Please design the panel that closes the top of a benchtop machine's base beside a linear module. Technicians lift it to reach the electrics, and operators lean on it: allow 200 N from a hand in the middle.

Datum: x = 0 in the middle of the gap, y = 0 at the base's front. The gap is 91 mm wide, between the base's side and the module, and runs from y = 50 to y = 568. Two cross members, each 30 mm wide, lie under it at y = 125 and 470, with their tops 4 mm below the deck's surface. The rear one has M4 threads at x = ±25. An earth lead with an M4 ring terminal comes up from below at x = 0, y = 540. Screws and oily hands land on the panel. We need 600 a year.

The panel fills a 91 x 518 mm gap, lies on two supports 345 mm apart and carries a hand. I make it from flat 304 sheet, cut by laser, which needs no coating that dropped screws could chip.

It is 4 mm thick, so it ends flush with the deck's surface. With 200 N in the middle, the bending stress is 200 × 345 / 4 divided by 90.2 × 4² / 6, or about 72 MPa. A 2 mm sheet would see 287 MPa and stay bent.

The outline is 90.2 x 517.2 mm, which leaves 0.4 mm all round for lifting it out. Two countersunk M4 holes over the rear cross member hold it; the front just rests. The heads lie flush, so nothing stands up to catch a sleeve. The earth terminal gets an M4 thread cut straight into the sheet, nearly six turns deep.

CAD program (CadQuery, mm):

```python
"""Side deck."""

import cadquery as cq

CLEARANCE = {3: 3.4, 4: 4.5, 5: 5.5, 6: 6.6, 8: 9}
SUNK_HEAD = 2.24  # ISO 10642 head over thread diameter
BASE_W = 680
FRONT_D, BASE_REAR, SIDE_W = 50, 568, 30
INNER_W, SIDE_L = BASE_W - 2 * SIDE_W, BASE_REAR - FRONT_D
CROSS_Y = (125, 470)
DECK_EARTH = (0, 540)
DECK_T = 4
DECK_GAP = 0.4
DECK_SCREWS = [(x, CROSS_Y[1]) for x in (-25, 25)]
Y_PITCH = 313
Y_W = 125
SIDE_DECK_W = (INNER_W - Y_PITCH - Y_W) / 2

width = SIDE_DECK_W

deck = (
    cq.Workplane("XY")
    .center(0, FRONT_D + SIDE_L / 2)
    .rect(width - 2 * DECK_GAP, SIDE_L - 2 * DECK_GAP)
    .extrude(DECK_T)
    .edges("|Z")
    .fillet(1)
    .faces(">Z")
    .workplane(origin=(0, 0, DECK_T))
    .pushPoints(DECK_SCREWS)
    .cskHole(CLEARANCE[4], SUNK_HEAD * 4, 90)
    .pushPoints([DECK_EARTH])
    .hole(4)  # a thread at its major diameter
)

result = deck
```
